This cover keeps rain off the flight electronics on top of a drone's hub and comes off for service; 150 are needed a year, and tooling money is short. From the hub's centre, in the plane of the arm axes, it rests on eight M3 posts with their tops at 52 mm, at (±146, ±41) and (±70, ±122) mm; the tallest unit beneath is 73 x 47 mm in the middle and reaches 57 mm, with leads round it. It should lap outside a shell rim 31 mm high, about 336 x 322 mm and nowhere beyond 174 mm from the centre, yet clear six round collars on the arm axes at 30°, 90° and so on, which taper from 53 mm across at 161 mm from the centre to 51 mm at 176 mm.

For 150 covers a year I vacuum-form ABS over a raised tool and trim it on a router; an injection mould of this size would never pay. Paint keeps sunlight off the ABS.

The cover is 346 x 339 mm with a 1.8 mm wall. Its sides draft by 3° to leave the tool, and plan corners are rounded by 9 mm so that the sheet doesn't thin sharply. The crown rises to about 80 mm, some 20 mm above the tallest unit, which leaves room for leads. A spine that parts into two ridges, with a shoulder on each side, stiffens the thin top.

The skirt ends at 27 mm, which laps the rim by 4 mm and passes about 1 mm over the collars. At nose and tail, where no arm leaves, it drops to 2 mm. Each post gets a flat 7.5 mm seat sunk into the slope, and a 4 mm hole lets the plastic grow with heat round its M3 screw.

CAD program (build123d, mm):

```python
"""Canopy."""

import functools
from build123d import *

COVER_HOLE = 4  # lets a plastic cover grow on its screws
PLATE_T = 2
PLATE_GAP = 48
DECK = PLATE_GAP / 2 + PLATE_T
POST_XY = [(x * i, y * j) for x, y in ((146, 41), (70, 122)) for i in (1, -1) for j in (1, -1)]
POST_HEIGHT = 26
DRAFT = 3
CANOPY_PLAN = [(173, 47), (146, 85), (120, 131), (69, 142), (32, 171)]
CANOPY_WALL, CANOPY_CORNER, CANOPY_CREASE = 1.8, 9, 4.3
APRON_Z, SKIRT_Z, APRON_Y = 2, 27, (48, 72)  # the skirt drops to an apron at nose and tail
CANOPY_ROWS = [  # x, height of the spine, (y, z) of ridge, its foot, shoulder and brim, height at CANOPY_SPAN
    (-190, 36, (62, 36), (84, 34), (106, 32), (136, 28), 20),
    (-146, 57, (62, 55), (84, 51), (106, 49), (136, 45), 34),
    (-90, 72, (60, 71), (80, 64), (102, 60), (132, 52), 39),
    (-30, 80, (52, 79), (71, 70), (97, 66), (128, 54), 42),
    (30, 79, (46, 81), (65, 71), (93, 67), (128, 54), 42),
    (90, 67, (42, 73), (61, 63), (89, 62), (128, 52), 39),
    (146, 50, (37, 57), (56, 51), (84, 50), (128, 45), 33),
    (190, 32, (32, 37), (52, 34), (82, 33), (128, 29), 20),
]
CANOPY_SPAN, CANOPY_STATIONS = 190, (48, 68, 96, 130)
LAND_D = 7.5  # flat seat under each canopy screw
LAND_Z = DECK + POST_HEIGHT
LOW = (Align.CENTER, Align.CENTER, Align.MIN)


def full_plan(quarter):
    half = quarter + [(-x, y) for x, y in quarter[::-1]]
    return half + [(-x, -y) for x, y in half]


def dome(wall):
    """The canopy's sculpted top, set in by wall: a spine that parts into two ridges toward the nose, and a shoulder on each side."""
    inward, down = wall / 6, 1.05 * wall  # the wall keeps its thickness on the slopes
    stations = [*CANOPY_STATIONS, CANOPY_SPAN]
    sections = []
    for x, spine, *marks, edge in CANOPY_ROWS:
        half = [*((y - inward, z) for y, z in marks), (CANOPY_SPAN, edge)]
        points = [Vector(x, y, z - down) for y, z in [*((-y, z) for y, z in half[::-1]), (0, spine), *half]]
        top = Edge.make_spline(points, parameters=[*(-s for s in stations[::-1]), 0, *stations])
        sections.append(Wire([top, *Wire.make_polygon([points[-1], (x, CANOPY_SPAN, -10), (x, -CANOPY_SPAN, -10), points[0]], close=False).edges()]))
    return Solid.make_loft(sections)


@functools.cache
def canopy_body(wall):
    """The canopy as a solid; with wall, the room inside it."""
    with BuildPart() as body:
        with BuildSketch(Plane.XY.offset(APRON_Z)) as plan:
            Polygon(*full_plan(CANOPY_PLAN), align=None)
            fillet(plan.vertices(), CANOPY_CORNER)
            if wall:
                offset(amount=-wall)
        extrude(amount=95, taper=DRAFT)
        add(dome(wall), mode=Mode.INTERSECT)
        fillet(max(body.faces().filter_by(GeomType.BSPLINE), key=lambda f: f.area).outer_wire().edges(), CANOPY_CREASE - wall)
        with Locations(*((x, y, LAND_Z + CANOPY_WALL - wall) for x, y in POST_XY)):
            Cone(LAND_D / 2 + 0.6 * wall, LAND_D / 2 + 0.6 * wall + 5, 8, align=LOW, mode=Mode.SUBTRACT)
    return body.part


low, high = APRON_Y
with BuildPart() as canopy:
    add(canopy_body(0))
    add(canopy_body(CANOPY_WALL), mode=Mode.SUBTRACT)
    with BuildSketch(Plane.YZ):  # the skirt is trimmed to clear the collars
        Polygon((low, APRON_Z), (low, APRON_Z - 1), (CANOPY_SPAN, APRON_Z - 1), (CANOPY_SPAN, SKIRT_Z), (high, SKIRT_Z), align=None)
        mirror(about=Plane.YZ)
    extrude(amount=CANOPY_SPAN, both=True, mode=Mode.SUBTRACT)
    with Locations(*((x, y, LAND_Z + 5) for x, y in POST_XY)):
        Hole(COVER_HOLE / 2, 10)

result = canopy.part
```
